A hexacopter's arm folds down by 90 degrees, and this part ends its fixed half. Count x outward from the faces where the halves meet, and z up from the arm's axis.

- Fixed tube: 39.9 mm, ends at x = -7, level 4.1 mm cross hole at x = -48.
- Hinge pin: 8 mm, at x = 15, z = -5, fast in a fork 14.2 mm wide, whose floor is at x = 25. Two friction washers, 15 x 8 x 2 mm, go between, squeezed to 1.6 mm.
- Union nut: pulls inside a 48.2 mm bore on a shoulder at x = -14, with 4.4 kN. Its lip, bore 44.2 mm, then slides 23 mm inward.
- A clamp ring, bore 42.1 mm, length 9 mm, closes the inner end.
- Leads: a 13 mm bush at z = 11.5.
- Folded, the outer half hangs as a 44 mm cylinder about x = 20, from z = -19 down, and presses inward with 2.8 kN.

Outdoor use; 720 a year.

Most of this part is round, so I turn it from 7075-T6 bar in one chucking, which keeps the tube's seat true to the shoulder that the nut pulls on. The seat is 40 mm in diameter and 54 mm deep, for bonding and a rivet through each side. The body is 44 mm, so the nut's lip slides along it, and a 48 mm flange gives the lip its shoulder.

At the inner end a 42 mm neck takes the clamp ring, and a 1.5 mm slit underneath lets it close on the tube.

Milling then forms the tongue, 14 mm wide, with an 8.1 mm bore in which the pin turns. A recess 1.5 mm deep on each side leaves the washers 1.6 mm.

Below the tongue I mill a saddle of 22 mm radius about x = 20. The hanging arm lies in it over an area, where a flat face would give it only a line. A 7 mm web closes the tube's seat and holds the bush for the leads. The part is anodised.

CAD program (CadQuery, mm):

```python
"""Inner socket. Bonded, clamped and riveted on the inner arm; carries the flange that the sleeve pulls on, the tongue of the knuckle and the saddle that ends the fold."""

import cadquery as cq

SIDES = (1, -1)
LEAD_IN = 0.5
RIVET_HOLE = 4.1
ARM_D = 40
SEAT_D = ARM_D  # the fixed tube is turned to 39.9 mm where it enters the seat
SOCKET_D, FLANGE_D, FLANGE_X, NECK_D = 44, 48, -14, 42
INNER_END = -61
INNER_SEAT = -7
THREAD_D = 50
WAY_D = 13
WAY_Z = 11.5
PIN_X = 15
PIN_Z = -5
PIN_D = 8
PIN_PLAY = 0.1
LUG_R = 9.5
TONGUE_W = 14
BRAKE_RECESS = (16.5, 1.5)
SADDLE_X, SADDLE_Z = PIN_X - PIN_Z, -15.5
EAR_L = 9
SLIT_W, SAW_D, SLIT_Z, SLIT_END = 1.5, 50, -42, INNER_END - 2
SLEEVE_X0 = -21
SLEEVE_TRAVEL = 23
RIVET_HEAD = (8, 1.5)
INNER_RIVET_X = SLEEVE_X0 - SLEEVE_TRAVEL - RIVET_HEAD[0] / 2
INNER_OUTSIDE = [(INNER_END, NECK_D - 0.6), (INNER_END + 0.3, NECK_D), (INNER_END + EAR_L, NECK_D), (INNER_END + EAR_L, SOCKET_D - 1), (INNER_END + EAR_L + LEAD_IN, SOCKET_D),
                 (FLANGE_X, SOCKET_D), (FLANGE_X, FLANGE_D), (0, FLANGE_D)]
INNER_INSIDE = [(INNER_END, SEAT_D + 0.6), (INNER_END + 0.3, SEAT_D), (INNER_SEAT, SEAT_D), (INNER_SEAT, 0), (0, 0)]


def half_section(outside, inside):
    """The section to revolve, from rows of (place along the axis, diameter)."""
    rows = outside + inside[::-1]
    return cq.Workplane("XZ").polyline([(at, d / 2) for at, d in rows]).close()


def saw_slit(start, end, z):
    """What a slitting saw leaves, in the plane y = 0."""
    return cq.Workplane("XZ").center((start + end) / 2, z).slot2D(end - start + SAW_D, SAW_D)


def tongue_outline():
    return (
        cq.Workplane("XZ")
        .moveTo(0, PIN_Z - LUG_R)
        .lineTo(PIN_X, PIN_Z - LUG_R)
        .threePointArc((PIN_X + LUG_R, PIN_Z), (PIN_X, PIN_Z + LUG_R))
        .lineTo(0, PIN_Z + LUG_R)
        .close()
    )


saddle = cq.Workplane("XY", origin=(SADDLE_X, 0, SADDLE_Z)).circle(SOCKET_D / 2).extrude(-FLANGE_D / 2)
way = cq.Workplane("YZ").center(0, WAY_Z).circle(WAY_D / 2).extrude(INNER_SEAT)
slit = saw_slit(INNER_END - SAW_D, SLIT_END, SLIT_Z).extrude(SLIT_W / 2, both=True)
pin_hole = cq.Workplane("XZ").center(PIN_X, PIN_Z).circle((PIN_D + PIN_PLAY) / 2).extrude(TONGUE_W / 2, both=True)
rivet_hole = cq.Workplane("XZ").center(INNER_RIVET_X, 0).circle(RIVET_HOLE / 2).extrude(THREAD_D / 2, both=True)

socket = (
    half_section(INNER_OUTSIDE, INNER_INSIDE)
    .revolve(360, (0, 0, 0), (1, 0, 0))
    .union(tongue_outline().extrude(TONGUE_W / 2, both=True))
    .cut(saddle)
    .cut(way)
    .cut(slit)
    .cut(pin_hole)
)
for s in SIDES:
    side = cq.Plane(origin=(PIN_X, s * TONGUE_W / 2, PIN_Z), xDir=(1, 0, 0), normal=(0, s, 0))
    socket = socket.cut(cq.Workplane(side).circle(BRAKE_RECESS[0] / 2).extrude(-BRAKE_RECESS[1]))
socket = socket.cut(rivet_hole)

result = socket
```
